This plate joins a mower's right rear wheel, handle, rear door and stone shield to the deck. Take the wheel's height pivot, an M8 bolt, as datum, with x forward and z up. The deck's side wall lies on the plate's inner face and has 9 mm holes at (38, -78) and (-2, -100). A 10 mm door rod passes at (46, 30) and a 5 mm shield wire at (-32, -127). The handle's flattened leg, 33.7 x 3 mm with fully rounded edges, lies on the inner face and rises rearward at 45 degrees from an 8 mm pin at (21, 63); an M6 carriage bolt locks it at (-28.5, 112.5) and takes up to 1.1 kN. The bolt's 6 mm square neck sits in a 6.5 mm square hole in the leg and reaches 1 mm into the plate. The axle's 8 mm end swings 24 degrees either way, 75 mm behind the pivot, and must be stopped there. A 4.5 mm lever pin on an 83 mm radius needs nine positions, 6 degrees apart, centred 25 degrees above forward. Wheel load is 300 N, 61 mm outboard. It lives in wet grass; 100,000 a year.

Everything lies in one plane, so I make it one stamping of 3 mm S355, powder coated, with all holes pierced in the same tool and therefore true to each other.

The nine positions are open notches in a rim of 87 mm radius, 5 mm wide and 6.5 mm deep, so the 4.5 mm pin drops in easily. A 9 mm wide arc slot at 75 mm radius guides the axle's end, and its ends are the stops.

Beside the handle's leg I fold two 60 mm long flanges inward. They stand 11.5 mm from the sheet and stiffen it where the handle's load comes in. The channel between them is 37 mm wide, which leaves the leg 1.6 mm on each side at the flanges' flat. Down on the sheet it has less: the bends, of 3 mm inner radius, begin 15.5 mm from the middle, and the leg's round edge meets them after about 0.15 mm. A small relief ends each bend at the bottom, where the plate runs on.

The locking hole is 9 mm for an M6 bolt. That eases fitting, but the knob's clamp must hold the handle still; if it slips, the leg moves a little and starts to climb the bend beside it, until at the latest the bolt stops it. The bolt's square neck is 8.5 mm over its corners, which meet the hole's edge after 0.35 mm. With 0.25 mm of play in the leg that makes 0.6 mm at the bolt and 0.9 mm at the flange's top end, 100 mm from the pin, so the leg doesn't reach the flange's flat. A hole much under 9 mm would foul the neck.

CAD program (CadQuery, mm):

```python
"""Handle bracket right: x forward, y up, z outward from the inner face; the height pivot lies at (-276, 178)."""

from math import cos, degrees, radians, sin
import cadquery as cq


def polar(r, angle, about=(0, 0)):
    return about[0] + r * cos(radians(angle)), about[1] + r * sin(radians(angle))


def outline(*corners):
    """A sketch through corners (x, y) or (x, y, radius)."""
    points = [c[:2] for c in corners]
    face = cq.Sketch().polygon(points + points[:1])
    for x, y, *radius in corners:
        if radius:
            face = face.reset().vertices(cq.selectors.NearestToPointSelector((x, y, 0))).fillet(*radius)
    return face.reset()


DOOR_HINGE = (-230, 208)
REAR_BOLTS = [(-238, 100), (-278, 78)]
M8_HOLE = 9
REAR_R = 178
PLATE_T = 3
DETENT_D = 4.5
NOTCH_DEPTH = 6.5

# The axle lies arm behind the pivot; the lever stands at angle in the middle one of nine notches in a rim.
PIVOT = (-276, REAR_R)
ARM = 75
ANGLE = 25
STEP = 6
RIM = 87


def rim_corners(margin):
    """Three corners that give the notched rim."""
    half = 4 * STEP + margin
    return [
        polar(RIM, ANGLE - half, PIVOT),
        (*polar(RIM / cos(radians(half)), ANGLE, PIVOT), RIM - 0.1),
        polar(RIM, ANGLE + half, PIVOT),
    ]


HANDLE_FOOT, HANDLE_SLOPE, LOCK_U = (-255, 241), 45, 70
CHANNEL = 18.5
CHANNEL_U = (40, 100)
ROD_D = 10
SHIELD_AT = (-308, 51)
SHIELD_WIRE = 5


def on_handle(u, n=0):
    """The place u up the handle's rearward slope from its foot and n above it."""
    return polar(n, 90 - HANDLE_SLOPE, polar(u, 180 - HANDLE_SLOPE, HANDLE_FOOT))


(low, high), start, edge = CHANNEL_U, CHANNEL - PLATE_T, CHANNEL + 12

# Plate, up to the bend lines of the channel
channel = [(low - 3, 22, 2), (low - 3, start - 1.5, 1.4), (low, start - 1.5, 1.4), (low, start), (high, start)]
channel += [(u, -n, *r) for u, n, *r in channel[::-1]]
plate = cq.Workplane("XY").placeSketch(
    outline(
        (-228, 84, 6),
        (-206, 124, 20),
        *rim_corners(7),
        *[(*on_handle(u, n), *r) for u, n, *r in channel],
        (-367, 224, 20),
        (-367, 120, 30),
        (-318, 42, 10),
        (-296, 42, 10),
    )
).extrude(PLATE_T)

# Notches
notches = (
    cq.Workplane("XY", origin=(*PIVOT, 0))
    .polarArray(RIM, ANGLE - 4 * STEP, 8 * STEP, 9)
    .rect(2 * NOTCH_DEPTH, DETENT_D + 0.5)
    .extrude(PLATE_T)
    .edges("|Z")
    .fillet(1.8)
)

# Stop slot
half = 4 * STEP - degrees(0.25 / ARM)
inner, outer = ARM - M8_HOLE / 2, ARM + M8_HOLE / 2
slot = (
    cq.Workplane("XY", origin=(*PIVOT, 0))
    .moveTo(*polar(inner, 180 - half))
    .threePointArc(polar(inner, 180), polar(inner, 180 + half))
    .threePointArc(polar(M8_HOLE / 2, 270 + half, polar(ARM, 180 + half)), polar(outer, 180 + half))
    .threePointArc(polar(outer, 180), polar(outer, 180 - half))
    .threePointArc(polar(M8_HOLE / 2, 90 - half, polar(ARM, 180 - half)), polar(inner, 180 - half))
    .close()
    .extrude(PLATE_T)
)
plate = plate.cut(notches).cut(slot)

holes = [(PIVOT, 8.5), (DOOR_HINGE, ROD_D + 0.3), (SHIELD_AT, SHIELD_WIRE + 0.3), (HANDLE_FOOT, 8.2)]
for place, d in holes + [(place, M8_HOLE) for place in REAR_BOLTS + [on_handle(LOCK_U)]]:
    plate = plate.cut(cq.Workplane("XY", origin=(*place, 0)).circle(d / 2).extrude(PLATE_T))

# Flanges of the channel, bent down with an inner radius of PLATE_T
allowance = radians(90) * (PLATE_T + 0.38 * PLATE_T)
bottom = -PLATE_T - (edge - start - allowance)
across = cq.Vector(*polar(1, 90 - HANDLE_SLOPE), 0)
down_handle = cq.Vector(*polar(1, -HANDLE_SLOPE), 0)
flange = (
    cq.Workplane(cq.Plane(origin=(*on_handle(high), 0), xDir=across, normal=down_handle))
    .moveTo(start, PLATE_T)
    .threePointArc(polar(2 * PLATE_T, 45, (start, -PLATE_T)), (start + 2 * PLATE_T, -PLATE_T))
    .lineTo(start + 2 * PLATE_T, bottom)
    .lineTo(CHANNEL, bottom)
    .lineTo(CHANNEL, -PLATE_T)
    .threePointArc(polar(PLATE_T, 45, (start, -PLATE_T)), (start, 0))
    .close()
    .extrude(high - low)
    .faces("<Z")
    .edges(cq.selectors.ParallelDirSelector(across))
    .fillet(3)
)
middle = on_handle((low + high) / 2)
other_flange = flange.rotate((*middle, 0), (*middle, 1), 180)

result = plate.union(flange).union(other_flange)
```
